- A short silver blade on the outer face of a toy robot's fist, pointing past the fingertips. Pure decoration, and it must look like a weapon without being one.
- It sits on a flat of the fist, which is hollow, of ABS and painted silver. Datum: a 3.1 mm hole in that flat, through the 2 mm wall. The flat runs from 8 mm above the hole to 4 below, and from 3 mm in front of it to 13 behind at the top, 5 and 15 at the foot.
- The fingertips end 10.8 mm below the hole and lie slightly lower than the flat.
- A child may pull it along its length with 70 N.
- No sharp point or edge; drops on hard floors.
- 100,000 a year.

With so small a seat, the bond decides the layout. About 11 × 10 mm of the blade's flat back lies on the fist. Cemented there, a 70 N pull gives 70 / 105 = 0.7 MPa in shear. ABS suits the solvent cement, takes silver paint and moulds cheaply. The cement needs bare ABS on both sides, so the paint is kept off the blade's back and the fist's flat where they meet, or goes on after cementing.

One peg just under 3 mm thick and 2.5 mm long places the blade in the hole. It does not fix the angle, so the blade must be lined up by eye or in a nest until the cement holds.

The outline starts 7 mm above the peg and ends 20 below it, about 9 mm past the fingertips. The blade is 3.6 mm thick. Its sides stay upright for 2 mm and then slope in, which gives the look of a ground edge while the real edge stays thick. Several corners round the end off, so there is no point. The back is flat, and the mould parts there.

The model, in CadQuery:

```python
"""Wrist blade. Drawn from the robot's elbow, with X out of the fist, Y to the back and Z up: the datum hole is at (15, -5, -80)."""

import math
from itertools import combinations
import cadquery as cq

PIN_DRAFT = math.tan(math.radians(0.6))  # of the peg
PEG_D = 3
WRIST_BLADE, WRIST_BLADE_PEG = [(-8, -73), (1, -73), (2, -84), (-3, -94), (-7, -99.5), (-9, -100), (-10.3, -98.5), (-10, -84)], (-5, -80)


def facet_planes(points):
    planes = {}
    for a, b, c in combinations(points, 3):
        normal = (b - a).cross(c - a)
        if normal.Length > 1e-6:
            for n in (normal.normalized(), normal.normalized() * -1):
                d = n.dot(a)
                if all(n.dot(p) < d + 1e-7 for p in points):
                    planes[round(n.x, 6), round(n.y, 6), round(n.z, 6)] = (n, d)
    return list(planes.values())


def faceted(layers):
    """The convex armour plate over the corners of its layers."""
    points = [cq.Vector(level, y, z) for level, corners in layers for y, z in corners]
    faces = []
    for n, d in facet_planes(points):
        ring = [p for p in points if abs(n.dot(p) - d) < 1e-6]
        middle = sum(ring, cq.Vector()) * (1 / len(ring))
        plane = cq.Plane(origin=middle, normal=n)

        def angle(p):
            local = plane.toLocalCoords(p)
            return math.atan2(local.y, local.x)

        ring.sort(key=angle)
        faces.append(cq.Face.makeFromWires(cq.Wire.makePolygon(ring, close=True)))
    return cq.Workplane(obj=cq.Solid.makeSolid(cq.Shell.makeShell(faces)))


def peg(at, tip, root):
    """Drafted peg with a lead-in."""
    r = PEG_D / 2 - 0.03
    return (
        cq.Workplane("XY", origin=(0, *at))
        .polyline([(tip, 0), (tip, r - 0.3), (tip + 0.4, r), (root, r + PIN_DRAFT * (root - tip)), (root, 0)])
        .close()
        .revolve(360, (0, 0, 0), (1, 0, 0))
    )


def shrunk(outline, by):
    """An outline drawn in toward its middle by about so much."""
    middle = [(min(c) + max(c)) / 2 for c in zip(*outline)]
    return [tuple(m + (p - m) * (1 - by / (max(c) - m)) for p, m, c in zip(point, middle, zip(*outline))) for point in outline]


def make_wrist_blade():
    x = 15
    blade = faceted([(x, WRIST_BLADE), (x + 2, shrunk(WRIST_BLADE, 0.2)), (x + 3.6, shrunk(WRIST_BLADE, 2.8))])
    return blade.union(peg(WRIST_BLADE_PEG, x - 2.5, x))


result = make_wrist_blade()
```
